The carrying handle of a fan box is fixed to a roof of 1 mm sheet, which can't take the pull by itself. Design the member under the roof that leads this pull to the long walls.

Datum: roof underside, on the centreline, at the box's end face. The handle's two M6 rivet nuts, in 9 mm holes, are 28.5 mm in from the end and 56.5 mm to either side. The long walls' inner faces are 286.5 mm to either side, and the roof's folds begin 1 mm before them. The end wall's flange takes the first 16 mm under the roof. An air baffle slopes at 45° from the roof, 100 mm in, down to the end wall.

One person may pull upward with 300 N. 3,000 a year, in indoor air.

The pull is shared by two screws, 150 N each, and the beam pushes up against the roof beside the walls. With its ends 285 mm out, the moment is 150 x (285 - 56.5) = 34 Nm.

A channel folded from 1 mm galvanised steel takes this: 36 mm wide, 28 mm deep, open downward. It sees 87 MPa in the plain section and about 92 MPa where the 9 mm holes weaken the web, against a usual yield above 140 MPa. A flat strip of the same sheet would simply bend with the roof.

The length of 570 mm lets the web lie flat up to the roof's folds, so the force arrives next to the walls. The 36 mm width fits between the end wall's flange and the baffle, and puts the holes 7 mm off the web's centre. Two laser-cut holes and two folds are all it needs.

The part in build123d (millimetres):

```python
"""Handle beam. The origin is on the roof's underside at the middle of the web, 35.5 in from the box's end face, which lies towards -X; Z is up."""

from math import radians, tan
from build123d import *

SHEET, BEND_R = 1, 1
FOLD = SHEET + BEND_R  # from an outside face to the end of its bend
SETBACK = FOLD + 0.5  # flanges end this far short of a corner
FILTER_H = 69
FOAM, FOAM_SQUEEZED = 5, 3.5  # thickness of the filter's gaskets, free and squeezed
WIDTH = 575
HEIGHT = 210
FOOT = FOAM + FILTER_H + FOAM_SQUEEZED
TOP = FOOT + HEIGHT
HANDLE_X = 559
HANDLE_PITCH = 113
HANDLE_NUT_HOLE = 9
HANDLE_BEAM_X, HANDLE_BEAM_W, HANDLE_BEAM_H = 552, 36, 28
UP = (0, 0, 1)


def section(*corners, t=SHEET):
    """Section of a bent sheet from the corners of one face, metal on the left; a third number is an inner radius."""
    points = [Vector(c[:2]) for c in corners]
    with BuildSketch() as sketch:
        with BuildLine():
            here = points[0]
            for corner, point, following in zip(corners[1:], points[1:], points[2:]):
                way = (point - here).normalized()
                turn = way.get_signed_angle(following - point, Vector(UP))
                radius = (*corner, BEND_R)[2] + (t if turn > 0 else 0)
                flat = Line(here, point - way * radius * tan(radians(abs(turn) / 2)))
                here = JernArc(flat @ 1, way, radius, turn) @ 1
            Line(here, points[-1])
            offset(amount=t, side=Side.LEFT)
        make_face()
    return sketch.sketch


def channel(width, depth):
    return section((width / 2, -depth), (width / 2, 0), (-width / 2, 0), (-width / 2, -depth))


def grid(x, y, z=0, nx=2, ny=2):
    return [Pos(Z=z) * p for p in GridLocations(x, y, nx, ny)]


def circle(radius, count, z=0, start=0):
    return [Pos(Z=z) * p for p in PolarLocations(radius, count, start)]


def each(outer, inner):
    return [a * b for a in outer for b in inner]


BOTH = circle(0, 2)
HANDLES = each(BOTH, [Pos(-HANDLE_X, 0, TOP) * Rot(Z=90)])
HANDLE_FEET = each(HANDLES, grid(HANDLE_PITCH, 0, ny=1))
HANDLE_BEAMS = each(BOTH, [Pos(-HANDLE_BEAM_X, 0, TOP - SHEET)])


def holes(place, fasteners, d):
    """The holes that these fasteners need in a piece at that place."""
    punch = Solid.make_cylinder(d / 2, 7, Plane.XY.offset(-4))
    return [place.inverse() * p * punch for p in fasteners]


with BuildPart() as beam:
    with BuildSketch(Plane.XZ):
        add(channel(HANDLE_BEAM_W, HANDLE_BEAM_H))
    extrude(amount=WIDTH / 2 - SETBACK, both=True)
    add(holes(HANDLE_BEAMS[0], HANDLE_FEET, HANDLE_NUT_HOLE), mode=Mode.SUBTRACT)

result = beam.part
```
